Outer body of a milling spindle cartridge. It carries the bearings and is held by the machine. Distances in mm from its front face. Angles run clockwise from the top, seen from the front; each circle of eight screws starts at 0°.

- Headstock: bore 135 from 24 to 264; eight M10 screws on circle 160. Drillings in the bore: cutting fluid (5 bar) at 51, chilled oil (3 bar) in at 89, out at 221.
- Front bearings: outer rings 100, from 3 to 59, clamped rearward. Their nut: 85 across, 79 to 95.
- Rear bearings: outer rings 95, from 231 to 277, free to slide.
- Front cover: eight M6 on circle 120. On the same circle it takes fluid at 22.5, 67.5, 112.5, 247.5 and 337.5°, and air (1.5 bar, from a G1/8 hose) at 157.5°.
- Behind: ring nut M130 × 2, 264 to 287; rear cover with spigot 94.9, on four M5 screws, circle 113, at 33, 123, 213 and 303°.
- Load: 1.6 kN across the front bearings; about 200 W of heat.
- The cartridge must come out again without hammering.
- 400 a year.

Bore and body are concentric, so I turn it from C45 hollow bar and grind the body and both bearing seats.

The front seat ends at 59 mm on a shoulder, where the bore drops to 92 mm. That stops the outer rings and still clears the 85 mm nut. The rear seat is 95.008 mm and starts 6 mm ahead of its bearings, which leaves them room to slide.

The heat goes into a helical groove of seven turns, 19 mm lead and 3 mm deep, closed by the headstock's bore. It is 14.5 mm wide at the surface, so 4.5 mm of land remains between turns. Four O-ring grooves part oil, cutting fluid and the outside.

Five 6 mm ducts on the 120 mm circle feed the cover. They leave 7 mm of wall to the bearing seat and 2 mm under the first seal groove. The air port enters the flange's rim between two screws. Two tapped M10 holes in the flange take jacking screws.

The model, in CadQuery:

```python
"""Housing."""

import cadquery as cq

EDGE = 0.5
M5 = (5, 0.8)
M6 = (6, 1)
M10 = (10, 1.5)
G18 = (9.73, 0.907)
PORT_SEAT, PORT_DEPTH = (16, 1), 9  # G1/8 port
SEAL_W = 4.15
EIGHT = range(0, 360, 45)
FRONT_OD = 100
REAR_OD = 95
BEARING_W = 18
FRONT_Z = 44
FRONT_SPACER_L = 20
RELIEF_W = 4.15
RELIEF_DEEP = 1.5
FRONT_SEAT = FRONT_OD + 0.003
REAR_SEAT = REAR_OD + 0.008
FRONT_STEP = BEARING_W + FRONT_SPACER_L
HOUSING_Z, HOUSING_L, FLANGE_D, FLANGE_L, BODY_D, BODY_L = 41, 287, 182, 24, 135, 264
BOLT_CIRCLE, BOLT_CLEAR, BOLT_HEAD_ROOM, JACK_ANGLES = 160, 11, (17.5, 11), (75, 255)
JACKET_SEALS, JACKET_SEAL_D = (30.5, 74, 239, 248), 130
GROOVE_R, GROOVE_FLAT, GROOVE_DEEP, END_GROOVE_DEEP = 4, 7, 3, 3.5
HELIX_FROM, HELIX_LEAD, HELIX_TURNS, HELIX_START = 88.5, 19, 7, -20
HELIX_FLOOR = 8.5
GALLERY_AT, GALLERY_FLAT = 51, 22
RING_GROOVES = [(GALLERY_AT, GALLERY_FLAT, GROOVE_DEEP), (HELIX_FROM, GROOVE_FLAT, END_GROOVE_DEEP),
                (HELIX_FROM + HELIX_TURNS * HELIX_LEAD, GROOVE_FLAT, END_GROOVE_DEEP)]
RING_THREAD = (130, 2)
NUT_ROOM_D, NUT_ROOM_L, CORE_D, REAR_SEAT_AT = 92, 104, 80, 225
FRONT_SEAT_L = FRONT_Z + FRONT_STEP + BEARING_W - HOUSING_Z
DUCT_D, DUCT_L, FEED_D, FEED_AT, FEED_DEEP = 6, 45, 5, 42, 9  # cutting fluid
AIR_ANGLE, AIR_D, AIR_PORT_AT, AIR_DUCT_L, AIR_PORT_L = 157.5, 4, 12, 15, 30.5  # seal air
SCREW_THREAD_L, FLOAT_THREAD_L = 14, 12
HOUSING = ([(FLANGE_D, 0, 0.8), (FLANGE_D, FLANGE_L, 0.8), (BODY_D, FLANGE_L), (BODY_D, BODY_L, 1), (RING_THREAD[0], BODY_L), (RING_THREAD[0], HOUSING_L, 1.5)],
           [(FRONT_SEAT, 0, 1), (FRONT_SEAT, FRONT_SEAT_L), (NUT_ROOM_D, FRONT_SEAT_L, 0.3), (NUT_ROOM_D, NUT_ROOM_L), (CORE_D, NUT_ROOM_L),
            (CORE_D, REAR_SEAT_AT), (REAR_SEAT, REAR_SEAT_AT), (REAR_SEAT, HOUSING_L, 1)])
COVER_CIRCLE = 120
NOZZLE_ANGLES = (22.5, 112.5, 247.5, 337.5)
POST_ANGLE = 67.5
FLUID_ANGLES = (*NOZZLE_ANGLES, POST_ANGLE)
CYLINDER_CIRCLE = 113
FLOAT_ANGLES = range(33, 360, 90)
FRONT = cq.Location((0, 0, 0), (1, 0, 0), 180)
REAR = cq.Location((0, 0, 0))
RIM = cq.Location((0, 0, 0), (0, 1, 0), 90)


def around(circle, angles, z, facing):
    """Places on a circle whose z axes point to the front, to the rear or out of the rim."""
    return [cq.Location((0, 0, 0), (0, 0, 1), angle) * cq.Location((circle / 2, 0, z)) * facing for angle in angles]


def section(outside, inside):
    """Half the section of a turned piece."""
    corners = outside + inside[::-1]
    points = []
    for i, (d, z, *size) in enumerate(corners):
        corner = cq.Vector(d / 2, z)
        if size:  # chamfered corner
            for near in (corners[i - 1], corners[(i + 1) % len(corners)]):
                side = cq.Vector(near[0] / 2, near[1]) - corner
                points.append(corner + side.normalized() * size[0])
        else:
            points.append(corner)
    return cq.Workplane("XZ").polyline(points).close()


def groove(face_d, floor_d, width, middle):
    return (
        cq.Workplane("XY", origin=(0, 0, middle - width / 2))
        .circle(face_d / 2)
        .circle(floor_d / 2)
        .extrude(width)
    )


def round_groove(middle, flat, deep):
    """Section of a jacket groove, with round corners."""
    return (
        cq.Workplane("XZ")
        .moveTo(BODY_D / 2 - deep + GROOVE_R, middle)
        .slot2D(flat + 2 * GROOVE_R, 2 * GROOVE_R, 90)
    )


def core(thread):
    return round(thread[0] - thread[1], 1)


channel = cq.Workplane("XZ").polyline([
    (BODY_D / 2 - GROOVE_DEEP, -HELIX_FLOOR / 2),
    (BODY_D / 2 + GROOVE_DEEP, -HELIX_FLOOR / 2 - 2 * GROOVE_DEEP),
    (BODY_D / 2 + GROOVE_DEEP, HELIX_FLOOR / 2 + 2 * GROOVE_DEEP),
    (BODY_D / 2 - GROOVE_DEEP, HELIX_FLOOR / 2),
]).close()
one_turn = channel.sweep(cq.Wire.makeHelix(HELIX_LEAD, HELIX_LEAD, BODY_D / 2), isFrenet=True)
one_turn = one_turn.rotate((0, 0, 0), (0, 0, 1), HELIX_START)

housing = section(*HOUSING).revolve(360, (0, 0, 0), (0, 1, 0))
for sizes in RING_GROOVES:
    housing = housing.cut(round_groove(*sizes).revolve(360, (0, 0, 0), (0, 1, 0)))
for turn in range(HELIX_TURNS):  # the cooling oil's way from one end groove to the other
    housing = housing.cut(one_turn.translate((0, 0, HELIX_FROM + turn * HELIX_LEAD)))
for middle in JACKET_SEALS:
    housing = housing.cut(groove(BODY_D, JACKET_SEAL_D, SEAL_W, middle))
housing = housing.cut(groove(RING_THREAD[0], RING_THREAD[0] - 2 * RELIEF_DEEP, RELIEF_W, BODY_L + RELIEF_W / 2))

cover_screws = around(COVER_CIRCLE, EIGHT, 0, FRONT)
float_screws = around(CYLINDER_CIRCLE, FLOAT_ANGLES, HOUSING_L, REAR)
air_port = around(FLANGE_D, [AIR_ANGLE], AIR_PORT_AT, RIM)

housing = (
    housing.copyWorkplane(cq.Workplane("XY"))
    .pushPoints(around(BOLT_CIRCLE, EIGHT, 0, FRONT))
    .cboreHole(BOLT_CLEAR, *BOLT_HEAD_ROOM, FLANGE_L)
    .pushPoints(around(BOLT_CIRCLE, JACK_ANGLES, 0, FRONT))
    .cskHole(M10[0], M10[0] + 2 * EDGE, 90, FLANGE_L)
    .pushPoints(cover_screws)
    .cskHole(M6[0], M6[0] + 2 * EDGE, 90, SCREW_THREAD_L)
    .pushPoints(cover_screws)
    .hole(core(M6), SCREW_THREAD_L + 3 * M6[1])
    .pushPoints(float_screws)
    .hole(M5[0], FLOAT_THREAD_L)
    .pushPoints(float_screws)
    .hole(core(M5), FLOAT_THREAD_L + 3 * M5[1])
    # from the gallery to the nozzles
    .pushPoints(around(COVER_CIRCLE, FLUID_ANGLES, 0, FRONT))
    .hole(DUCT_D, DUCT_L)
    .pushPoints(around(BODY_D, FLUID_ANGLES, FEED_AT, RIM))
    .hole(FEED_D, FEED_DEEP)
    # from the air port to the cover
    .pushPoints(around(COVER_CIRCLE, [AIR_ANGLE], 0, FRONT))
    .hole(AIR_D, AIR_DUCT_L)
    # G1/8 port with its flat seat
    .pushPoints(air_port)
    .cboreHole(AIR_D, *PORT_SEAT, AIR_PORT_L)
    .pushPoints(air_port)
    .hole(G18[0], PORT_SEAT[1] + PORT_DEPTH)
    .pushPoints(air_port)
    .hole(core(G18), PORT_SEAT[1] + PORT_DEPTH + 1.5)
)

result = housing
```
